The wearer of a prosthetic hand changes grips with a push button on its back. It shows in an oval opening, 14 by 20 mm, in a gently curved cover 1.5 mm thick, and must not fall out or let splashes straight in. Taking the circuit board's top face as datum, the cover's inside is 4.1 mm up at the opening's centre, and a switch there ends 2.1 mm up. Two screw heads on the board, 4 mm across and 1.6 high, lie on the oval's long axis, 6.5 mm from its centre on one side and 8.5 on the other. The board is 12 mm wide. A finger presses it with a few newtons, and it must spring back by itself. We need 500 a year.

One piece of moulded silicone can be key, return spring and splash guard together.

The oval fills the opening size for size, which soft rubber allows, and stands 0.3 proud so that a fingertip finds it. A flange 0.7 thick and 1.2 wide runs round it under the cover, so the button can't come out.

Something must hold that flange up against the cover. Four legs, 1.8 across, stand on the board at 4 mm either side of the long axis and 8.4 either side of the short one. That is at the oval's edge, so the middle stays free to flex. They also pass the screw heads, which reach only 2 mm from the long axis.

A pip 4 mm across hangs from the centre and ends 2.25 above the board. That leaves 0.15 to the switch, so the button doesn't press it at rest. The mould needs only two halves, opening along the direction of the push.

CAD program (CadQuery, mm):

```python
"""Button, drawn in its place in the hand: y points out through the cover, the board's top face is at y = 15.2, and the oval's centre is at x = 0, z = 98.5, with its long axis along z."""

import math
import cadquery as cq

FAR = 150
PALM = [
    (24, -24, 24, -24, 24, 2, 2),
    (28, -24, 24, -24, 24, 2, 2),
    (32, -24.5, 25.5, -23.7, 23.7, 2.1, 2.1),
    (40, -30.5, 32, -22, 23, 2.8, 2.7),
    (48, -35.5, 36.5, -20.5, 22.5, 3.4, 3.1),
    (58, -38, 39, -19, 22, 4, 3.4),
    (77, -40, 41, -17.5, 21, 4.6, 3.6),
    (100, -41.5, 41.5, -16.5, 20, 5, 4),
    (118, -41.5, 41.5, -16, 18.7, 5, 4.3),
    (134, -41, 41, -16, 16.5, 5, 4.3),
]
PALM_WIDEST_Y, PALM_STEP = -4, 2.75
WALL = 1.5
KNUCKLE_BULGE = (1.2, 6.5, 13, 7)  # high, wide, long, below the knuckle
THUMB_BALL = (20, 58, 1.4, 23, 24)  # x, z, high, half wide, half long
BUTTON_Z, BUTTON_HALF, BUTTON_PROUD = 98.5, (7, 10), 0.3
BUTTON_FLANGE, BUTTON_FLANGE_T, BUTTON_PIP = 1.2, 0.7, 4
BUTTON_LEG, BUTTON_LEGS = 1.8, (8, 16.8)  # four legs on the board hold the flange against the shell, and the middle flexes onto the switch
BUTTON_MOUND = (0, BUTTON_Z, 0.7, 12, 15)
FINGERS = {
    "index": (29.3, 2, 124, 3, 33, 48),
    "middle": (9.7, 4, 126.5, 0, 38, 48),
    "ring": (-11.3, 4, 124, -3, 33, 48),
    "little": (-31.3, 2, 121, -5, 28, 35),
}
BUTTON_BOARD_Y = 14.4
BUTTON_BOARD_T = 0.8
SWITCH_H = 2.1
SWITCH_GAP = 0.15
Y = cq.Vector(0, 1, 0)


def polar(r, degrees):
    return r * math.cos(math.radians(degrees)), r * math.sin(math.radians(degrees))


def front(y=0):
    """Workplane for (x, z) about the oval's centre; it extrudes toward -y."""
    return cq.Workplane("XZ", origin=(0, y, BUTTON_Z))


def blend(rows, z):
    """The row at z, on curves that pass through the given rows and never overshoot them."""
    k = min(max(sum(r[0] <= z for r in rows) - 1, 0), len(rows) - 2)
    h = rows[k + 1][0] - rows[k][0]
    t, row = (z - rows[k][0]) / h, []
    for c in range(1, len(rows[0])):
        before, here, after = ((rows[i + 1][c] - rows[i][c]) / (rows[i + 1][0] - rows[i][0]) for i in (max(k - 1, 0), k, min(k + 1, len(rows) - 2)))
        p, q = (2 * here * s / (here + s) if here * s > 0 else 0 for s in (before, after))
        row.append((1 + 2 * t) * (1 - t) ** 2 * rows[k][c] + t * (1 - t) ** 2 * h * p + t * t * (3 - 2 * t) * rows[k + 1][c] + t * t * (t - 1) * h * q)
    return row


def oval(turn, full):
    c, s = polar(1, turn)
    r = (abs(c) ** full + abs(s) ** full) ** (-1 / full)
    return r * c, r * s


def sunk(surface, z, turn, depth):
    """The point of the section at z that lies depth under a surface."""
    at = surface(z, turn)
    normal = (surface(z, turn + 0.5) - surface(z, turn - 0.5)).cross(surface(z + 0.5, turn) - surface(z - 0.5, turn)).normalized()
    return at - cq.Vector(normal.x, normal.y, 0) * (depth / (1 - normal.z**2))


def lofted(surface, stations, depth, count):
    """A solid through sections of surface(z, turn); turns of 0 to 180 degrees are its back."""
    sections = []
    for z in stations:
        ring = [sunk(surface, z, 180 * k / count, depth) for k in range(2 * count)]
        halves = []
        for points, way in ((ring[: count + 1], 1), (ring[count:] + ring[:1], -1)):
            ends = [Y * (way * (points[1] - points[0]).Length), Y * (-way * (points[-1] - points[-2]).Length)]
            halves.append(cq.Edge.makeSpline(points, tangents=ends, parameters=list(range(count + 1)), scale=False))
        sections.append(cq.Wire.assembleEdges(halves))
    return cq.Solid.makeLoft(sections)


def mound(x, z, at_x, at_z, high, wide, long):
    return high * math.exp(-math.hypot((x - at_x) / wide, (z - at_z) / long) ** 5)


def palm_surface(z, turn):
    x0, x1, y0, y1, full_front, full_back = blend(PALM, z)
    back = turn % 360 < 180
    c, s = oval(turn, full_back if back else full_front)
    x, y = (x0 + x1) / 2 + c * (x1 - x0) / 2, PALM_WIDEST_Y + abs(s) * ((y1 if back else y0) - PALM_WIDEST_Y)
    high, wide, long, below = KNUCKLE_BULGE
    bulge = sum(high * math.exp(-(((x - f[0]) / wide) ** 2) - ((z - f[2] + below) / long) ** 2) for f in FINGERS.values())
    return cq.Vector(x, y + (bulge + mound(x, z, *BUTTON_MOUND) if back else -mound(x, z, *THUMB_BALL)) * s * s, z)


def palm_body(depth):
    steps = round((PALM[-1][0] - PALM[0][0]) / PALM_STEP)
    return cq.Workplane(obj=lofted(palm_surface, [PALM[0][0] + k * PALM_STEP for k in range(steps + 1)], depth, 36))


def button_opening(grow=0):
    return front().ellipse(BUTTON_HALF[0] + grow, BUTTON_HALF[1] + grow).extrude(-FAR)


switch = BUTTON_BOARD_Y + BUTTON_BOARD_T + SWITCH_H + SWITCH_GAP
flange = button_opening(BUTTON_FLANGE).intersect(palm_body(WALL))
middle = button_opening().intersect(palm_body(-BUTTON_PROUD))
pip = front(switch).circle(BUTTON_PIP / 2).extrude(-2 * WALL)
legs = (
    front(BUTTON_BOARD_Y + BUTTON_BOARD_T)
    .rarray(*BUTTON_LEGS, 2, 2)
    .circle(BUTTON_LEG / 2)
    .extrude(-FAR)
    .intersect(palm_body(WALL + BUTTON_FLANGE_T / 2))
)

result = flange.union(middle).cut(palm_body(WALL + BUTTON_FLANGE_T)).union(pip).union(legs)
```
